Between an 8-tooth pinion and a 24-tooth gear in a toy's drive there is a gap to bridge, at centre distances of 6.05 and 10.05 mm; both are PA6, module 0.5, with profile shifts of +0.3 and +0.2. The part turns at 113 rpm on a fixed ABS stub of about 2.55 mm that rises 3.4 mm from a shoulder, and both mates can be met from 0.2 to 3.2 mm above that shoulder. A larger wheel, fixed to the pinion, sweeps across the stub's end with its face 3.8 mm above the shoulder, and nothing else holds the part on. Teeth carry about 2 N, or 7 N in a jam; the drive is greased, and the yearly need is 100,000.

A pitch radius of 4 mm fits both distances, which at module 0.5 means 16 teeth. A profile shift of −0.2 balances the shifted mates, so backlash stays small at both meshes.

Acetal runs well against PA6 teeth and on an ABS stub. The stub matters most here: both tooth forces push the idler the same way, so it carries about 4 N, or 14 N in a jam. A 2.8 mm bore gives it a running fit, and 1.9 mm of material remains between bore and tooth roots.

The passing wheel serves as the retainer. The teeth are 3 mm wide, and a hub 4.8 mm across stands 0.4 mm above them toward that wheel. If the idler creeps outward, the hub touches and the teeth don't. End play is 3.8 − 3.4 = 0.4 mm, so no clip or screw is needed.

It is injection moulded, parted at the plain face.

The model, in FreeCAD:

```python
"""Idler gear. It turns about z; the stub's shoulder lies at z = -5.2, and the hub points up, away from it."""

import math
import FreeCAD as App
import Part
from FreeCAD import Vector

PLAY = 0.2  # running clearance of moulded parts
MODULE, BACKLASH = 0.5, 0.05
TEETH = 16
SHIFT = -0.2
STUB_D = 2.6
SPUR_Z = (-5, -2)
MIDDLE_Z = (-1.4, 1.4)
WAY = 90  # where the idler's axle lies from the pinion's
PHASE = WAY + 180 + 180 / TEETH  # a gap faces the pinion


def polar(r, degrees):
    return Vector(r * math.cos(math.radians(degrees)), r * math.sin(math.radians(degrees)), 0)


def gear_outline(phase):
    """Involute teeth at 20 degrees, with a tooth at the angle phase."""
    angle = math.radians(20)
    pitch = MODULE * TEETH / 2
    base, root, tip = pitch * math.cos(angle), pitch + MODULE * (SHIFT - 1.2), pitch + MODULE * (1 + SHIFT)
    start = max(base, root + 0.1)

    def roll(r):
        a = math.acos(min(base / r, 1))
        return math.tan(a) - a

    def half(r):
        thickness = MODULE * (math.pi / 2 + 2 * SHIFT * math.tan(angle)) - BACKLASH
        return math.degrees(thickness / (2 * pitch) + roll(pitch) - roll(r))

    def at(r, way, k):
        return polar(r, phase + 360 * k / TEETH + way * half(r))

    edges = []
    for k in range(TEETH):
        middle = (start + tip) / 2
        edges += [
            Part.LineSegment(at(root, -1, k), at(start, -1, k)).toShape(),
            Part.Arc(at(start, -1, k), at(middle, -1, k), at(tip, -1, k)).toShape(),
            Part.LineSegment(at(tip, -1, k), at(tip, 1, k)).toShape(),
            Part.Arc(at(tip, 1, k), at(middle, 1, k), at(start, 1, k)).toShape(),
            Part.LineSegment(at(start, 1, k), at(root, 1, k)).toShape(),
            Part.LineSegment(at(root, 1, k), at(root, -1, (k + 1) % TEETH)).toShape(),
        ]
    return Part.Face(Part.Wire(edges))


outline = gear_outline(PHASE).translated(Vector(0, 0, SPUR_Z[0]))
wheel = outline.extrude(Vector(0, 0, SPUR_Z[1] - SPUR_Z[0]))
hub = Part.makeCylinder((STUB_D + 2.2) / 2, MIDDLE_Z[0] - PLAY - SPUR_Z[1], Vector(0, 0, SPUR_Z[1]))
bore = Part.makeCylinder((STUB_D + PLAY) / 2, 20, Vector(0, 0, -10))
wheel = wheel.fuse(hub).removeSplitter().cut(bore)

result = wheel
Part.show(result)
```
